A walking robot's battery stands low in its trunk. This part closes the room above it, ties the trunk's walls together there and carries three electrical units.

Datum: the middle of the battery's top; x sideways, y backward, z up.
- Battery: 134 (x) by 94 (y), 2.7 kg. It slides in along x under a foam pad that is 3 mm thick when squeezed, and must not shift in y.
- Front and back walls: inner faces at y = ±54, M4 holes at x = ±22 and ±60, z = 7.
- Side walls: inner faces at x = ±70, M4 holes at y = 0 and ±35, z = 7.
- Units on top, all on one level: contactor, M4 at (-48, ±28); converter, M3 at (-14, -16) and (54, -16); radio receiver, M3 at (-14, 32) and (54, 32).
- Falls: ten times the weight, in any direction.
- Ten a year.

Four walls, a battery and three units all meet here, so one milled block of 6061 serves better than a bent sheet: its edges are thick enough to tap.

The plate is 8 mm thick, from z = 3 to 11, which puts the walls' M4 threads in the middle of its edges. It fills the 140 by 108 mm between the walls and so holds them apart.

Along the front and back a lip runs down 9 mm, 6 mm past the battery's top. The track between the lips is 95 mm wide, 0.5 mm a side more than the battery, and open at both ends for sliding. In a fall the battery pushes with 2.7 × 9.81 × 10 = 265 N, spread over 134 mm of lip 6.5 mm thick, which is little.

Two windows take out weight. They leave a 12 mm bar at x = -14 and solid ends, where the units' screws are tapped right through.

The model, in CadQuery:

```python
"""Battery tray. Here z counts from the robot's hip axis: the brief's datum, the middle of the battery's top, lies at z = 313."""

from math import radians, tan
import cadquery as cq

PITCH = {3: 0.5, 4: 0.7, 5: 0.8, 6: 1.0, 10: 1.5}
DRILL_POINT = tan(radians(31)) / 2  # per mm of diameter
PLATE = 8


def window(x0, y0, x1, y1, radius=6):
    return (
        cq.Workplane(origin=((x0 + x1) / 2, (y0 + y1) / 2, TRAY_Z))
        .rect(x1 - x0, y1 - y0)
        .extrude(PLATE)
        .edges("|Z")
        .fillet(radius)
    )


def tap(d, engaged):
    """A blind thread, down -z, that ends in the point of a 118 degree drill."""
    depth = round(engaged + 2 * PITCH[d], 1)
    drill = d - PITCH[d]
    drilled = depth + 2 * PITCH[d]
    return (
        cq.Workplane("XZ")
        .polyline([
            (0, 0),
            (d / 2, 0),
            (d / 2, -depth),
            (drill / 2, -depth),
            (drill / 2, -drilled),
            (0, -drilled - drill * DRILL_POINT),
        ])
        .close()
        .revolve(360, (0, 0), (0, 1))
        .val()
    )


TRUNK_Y, TRUNK_PLATE = 54, 3
BASE_X = 70
TRAY_Z, TRAY_LIP = 316, 9
BATTERY = (134, 94, 176)
CONTACTOR_AT, CONVERTER_AT, RADIO_AT = (-48, 0), (20, -16), (20, 32)
GATE = 2
TRAY_TOP = TRAY_Z + PLATE

TRAY_SCREWS = [(s * x, 0) for x in (22, 60) for s in (-1, 1)]
CONTACTOR_SCREWS = [(CONTACTOR_AT[0], y) for y in (-28, 28)]
CONVERTER_SCREWS = [(CONVERTER_AT[0] + x, CONVERTER_AT[1]) for x in (-34, 34)]
RADIO_SCREWS = [(RADIO_AT[0] + x, RADIO_AT[1]) for x in (-34, 34)]
GATE_SCREWS = [(y, 0) for y in (-35, 0, 35)]

# The battery slides in sideways between two lips.
battery_track = cq.Workplane(origin=(0, 0, TRAY_Z)).rect(2 * BASE_X + 2, BATTERY[1] + 1).extrude(-TRAY_LIP)

tray = (
    cq.Workplane(origin=(0, 0, TRAY_TOP))
    .rect(2 * BASE_X, 2 * TRUNK_Y)
    .extrude(-(PLATE + TRAY_LIP))
    .edges("|Z")
    .fillet(3)
    .cut(battery_track)
    .cut(window(-42, -41, -20, 41, 7))
    .cut(window(-8, -41, 48, 41, 7))
)

trunk_tap = tap(4, 10 - TRUNK_PLATE)
gate_tap = tap(4, 8 - GATE)
middle = TRAY_Z + PLATE / 2
for side in (-1, 1):
    trunk_face = cq.Plane(origin=(0, side * TRUNK_Y, middle), xDir=(1, 0, 0), normal=(0, side, 0))
    gate_face = cq.Plane(origin=(side * BASE_X, 0, middle), xDir=(0, 1, 0), normal=(side, 0, 0))
    tray = (
        tray.copyWorkplane(cq.Workplane(trunk_face))
        .pushPoints(TRAY_SCREWS)
        .cutEach(lambda loc: trunk_tap.moved(loc), True)
        .copyWorkplane(cq.Workplane(gate_face))
        .pushPoints(GATE_SCREWS)
        .cutEach(lambda loc: gate_tap.moved(loc), True)
    )

top = cq.Workplane(origin=(0, 0, TRAY_TOP))
tray = (
    tray.copyWorkplane(top)
    .pushPoints(CONTACTOR_SCREWS)
    .hole(4, PLATE)
    .copyWorkplane(top)
    .pushPoints(CONVERTER_SCREWS + RADIO_SCREWS)
    .hole(3, PLATE)
)

result = tray
```
